Two identical halves should clamp a rotor motor on a drone's 40 mm carbon arm tube; design that half. Datum: the tube's axis at the clamp's middle, x along the tube, z up.

The motor's flat base rests at z = 34. It has M4 threads at x = ±8, y = ±28.5, and two tabs 6 mm thick that reach down on the middle plane, with 5.5 mm holes at x = ±20, z = 27. The tube has a 4.2 mm hole in each side at x = 0.

Below, some arms carry a 0.5 kg sprayer. It straddles a tongue 11 mm thick in all and bolts through it with M3 at z = −28.5, x = −22.5 and +7.5.

Neighbours on the tube leave room from x = −43.5 to +41.5. Thrust is 245 N, motor torque 16 N m at peak. Outdoors, with chemicals. 16,000 halves a year.

At 16,000 a year a die casting pays, and using one shape for both sides needs only one die. A380 it is, painted, with the motor's deck and the screw seats milled flat.

The half shell is 82 mm long with a 3.5 mm wall. It stops 0.5 mm short of the middle plane, so the pair closes on the tube. On top, a 6 mm slot between the halves takes the motor's tabs. The tabs fill the slot, so the cross bolts grip the tabs and not the tube; the screws in the lower tongue, where 1 mm is left between the halves, close the clamp on the tube. At 16 N m each tab sees 16 / 0.04 = 400 N.

An ear 5.5 mm thick on each half carries two M4 screws up into the motor's base, so the base is drawn onto the deck.

The lower tongue has an M4 thread at one end and a clearance hole at the other, so each half screws to its twin. Four M3 holes lie symmetrically, and the sprayer's two bolts therefore find holes in either half. An M4 screw in the side enters the tube's hole and stops the clamp from turning.

The model, in CadQuery:

```python
"""Motor clamp. One half, on the -y side of the tube; the other is the same piece turned round."""

import cadquery as cq

DRAFT = 1  # degrees, on mouldings and die castings
CLEAR_D = {2.2: 2.4, 2.9: 3.2, 3: 3.4, 3.5: 3.9, 4: 4.5, 5: 5.5, 6: 6.6}

TUBE_D = 40
CLAMP_HALF = 41
CLAMP_R = 23.5
CLAMP_FLANGE = 5.5
CLAMP_GAP = 0.5
DECK_Z = 34
KEEL_HALF, KEEL_PITCH, KEEL_Z, KEEL_BOSS_Y = 3, 20, 27, 21
FLANGE_Z, FLANGE_HOLES, FLANGE_SCREW_X = -28.5, (-22.5, -7.5, 7.5, 22.5), 34
CLAMP_WINDOW, CLAMP_PAD = (7, 23, -14, 11), 24
EAR_HALF, EAR_END, EAR_Z, EAR_SEAT_Y, DECK_STOCK = 13.5, 33.5, 28.5, -24.5, 0.8
MOTOR_SCREWS = [(8, -28.5), (-8, -28.5)]


def rect(u0, u1, v0, v1, r=0):
    sketch = cq.Sketch().push([((u0 + u1) / 2, (v0 + v1) / 2)]).rect(u1 - u0, v1 - v0)
    return sketch.reset().vertices().fillet(r).reset() if r else sketch.reset()


def draw(sketch, start, end, taper=DRAFT):
    """Extrudes a sketch of (x, z) towards -y from start to end, narrowing by the draft."""
    return cq.Workplane("XZ", origin=(0, start, 0)).placeSketch(sketch).extrude(start - end, taper=taper)


def bores(d, spots, start, end, taper=0):
    """Round cutters at spots of (x, z), running towards +y from start to end."""
    return (
        cq.Workplane("ZX", origin=(0, start, 0))
        .pushPoints([(z, x) for x, z in spots])
        .circle(d / 2)
        .extrude(end - start, taper=taper)
    )


h, r, top, under = CLAMP_HALF, TUBE_D / 2, DECK_Z + DECK_STOCK, EAR_Z - DECK_STOCK
keel_spots = [(KEEL_PITCH, KEEL_Z), (-KEEL_PITCH, KEEL_Z)]

ear = draw(rect(-EAR_HALF, EAR_HALF, under, top), -KEEL_HALF, -EAR_END)
ear = ear.faces("<Y").edges("|Z").fillet(4)

deck = (
    cq.Workplane("XZ", origin=(0, -KEEL_HALF, 0))
    .polyline([
        (-KEEL_PITCH, under), (KEEL_PITCH, under), (KEEL_PITCH, DECK_Z - 4.5), (h + 1, DECK_Z - 4.5),
        (h + 1, top), (-h - 1, top), (-h - 1, DECK_Z - 4.5), (-KEEL_PITCH, DECK_Z - 4.5),
    ])
    .close()
    .extrude(KEEL_BOSS_Y - 0.5 - KEEL_HALF, taper=DRAFT)
)
keel_bosses = (
    cq.Workplane("XZ", origin=(0, -KEEL_HALF, 0))
    .pushPoints(keel_spots)
    .circle(11 / 2)
    .extrude(KEEL_BOSS_Y - KEEL_HALF, taper=1.5)
)

clamp = (
    cq.Workplane("YZ")
    .circle(CLAMP_R)
    .extrude(h + 1, both=True)
    .union(draw(rect(-h - 1, h + 1, r, top), -KEEL_HALF, -KEEL_HALF - 4))
    .union(deck)
    .union(ear)
    .union(keel_bosses)
    .union(draw(rect(1 - h, h - 1, -DECK_Z, -r, 4), -CLAMP_GAP, -CLAMP_FLANGE, taper=2))
    .union(draw(rect(-6.8, 6.8, -7.5, 7.5, 1), -15, -CLAMP_PAD, taper=3))
    .intersect(draw(rect(-h, h, -40, 40), -CLAMP_GAP, -EAR_END - 1, taper=1.5))
    .cut(draw(rect(-50, 50, 0, 40), 0, -KEEL_HALF, taper=0))
    .cut(cq.Workplane("YZ").circle(r).extrude(h + 2, both=True))
)

x0, x1, z0, z1 = CLAMP_WINDOW
window = (
    cq.Workplane("ZX", origin=(0, -CLAMP_R - 1, 0))
    .placeSketch(rect(z0, z1, x0, x1, 4))
    .extrude(CLAMP_R + 1 - 8, taper=3)
)
clamp = (
    clamp.cut(window)
    .cut(window.mirror("YZ"))
    .cut(bores(6.2, keel_spots, -KEEL_BOSS_Y, 0, taper=1.2))
    .cut(bores(3.7, [(x, FLANGE_Z) for x in FLANGE_HOLES], -CLAMP_FLANGE, 0, taper=2))
    .cut(bores(4.8, [(FLANGE_SCREW_X, FLANGE_Z)], -CLAMP_FLANGE, 0, taper=2))
)

# machined deck and ear seat
clamp = clamp.cut(
    cq.Workplane("XY", origin=(0, 0, DECK_Z)).placeSketch(rect(-h, h, -EAR_END - 1, 0)).extrude(DECK_STOCK + 1)
).cut(
    cq.Workplane("XY", origin=(0, 0, under - 1))
    .placeSketch(rect(-h, h, -EAR_END - 1, EAR_SEAT_Y))
    .extrude(EAR_Z - under + 1)
)

# threads are plain at their major diameter
clamp = (
    clamp.cut(bores(4, [(-FLANGE_SCREW_X, FLANGE_Z)], -CLAMP_FLANGE - 0.5, -CLAMP_FLANGE + 7))
    .cut(bores(4, [(0, 0)], -CLAMP_PAD - 0.5, -CLAMP_PAD + 6))
    .cut(
        cq.Workplane("XY", origin=(0, 0, EAR_Z - 0.5))
        .pushPoints(MOTOR_SCREWS)
        .circle(CLEAR_D[4] / 2)
        .extrude(DECK_Z - EAR_Z + 1)
    )
)

result = clamp
```
